When a breaker's contacts part under load, the arc has to leave the fixed contact and move in under a stack of splitter plates. This part gives it a path. Measure from the fixed contact's centre, outward to the line end and forward from the copper that carries it.
- The contact is 10 mm wide, 12 mm long and 2.5 mm high, and its four upright edges are rounded to a 1 mm radius. The moving contact lands on its face and must touch nothing else.
- The copper is 31.75 mm wide and flat from 10 mm inward to 7 mm outward, where it ends.
- The same conductor's terminal pad starts again beyond a gap, with its face 2.8 mm behind. Touching it would short out a current loop.
- The lowest splitter's underside is 3.2 mm forward; the stack ends 19.5 mm outward, between walls 35.4 mm apart.
- Must survive arcs from breaking up to 36 kA, and 5,000 operations.
- Three per breaker, 180,000 a year.

Steel takes the arc's foot better than copper would: it melts some 400 K higher, and being magnetic it draws the arc toward itself. A flat blank is enough, so I stamp it from 1.9 mm mild steel and nickel plate it against rust.

One end is a fork round the contact, with 0.2 mm of clearance, so the arc has only a narrow gap to cross. The fork is brazed to the copper over about 100 mm². At 1.9 mm thick it lies 0.6 mm below the contact's face, so the moving contact cannot land on it.

From there a tongue runs out to 19 mm, almost the full length of the splitter stack, and narrows from 20 to 12 mm. It leaves the copper at 7 mm and stays flat, which keeps it 2.8 mm clear of the terminal pad and the current loop intact. The lowest splitter is 1.3 mm above it. The corners are rounded for the die.

CAD program (CadQuery, mm):

```python
"""Arc runner. About the fixed tip, which its fork takes in."""

import cadquery as cq

PLAY = 0.2
TIP_HALF = 6
MEDIUM = 1.9
SHOULDER = 10


def mirrored(half):
    return half + [(-x, y) for x, y in reversed(half) if x]


half = [(5.2, TIP_HALF + PLAY), (5.2, -3), (10, -3), (10, SHOULDER), (6, 19)]

result = (
    cq.Workplane("XY")
    .polyline(mirrored(half))
    .close()
    .extrude(MEDIUM)
    .edges("|Z")
    .filter(lambda e: abs(e.Center().y - SHOULDER) > 0.01)
    .fillet(1)
    .edges("|Z")
    .filter(lambda e: abs(e.Center().y - SHOULDER) < 0.01)
    .fillet(2)
)
```
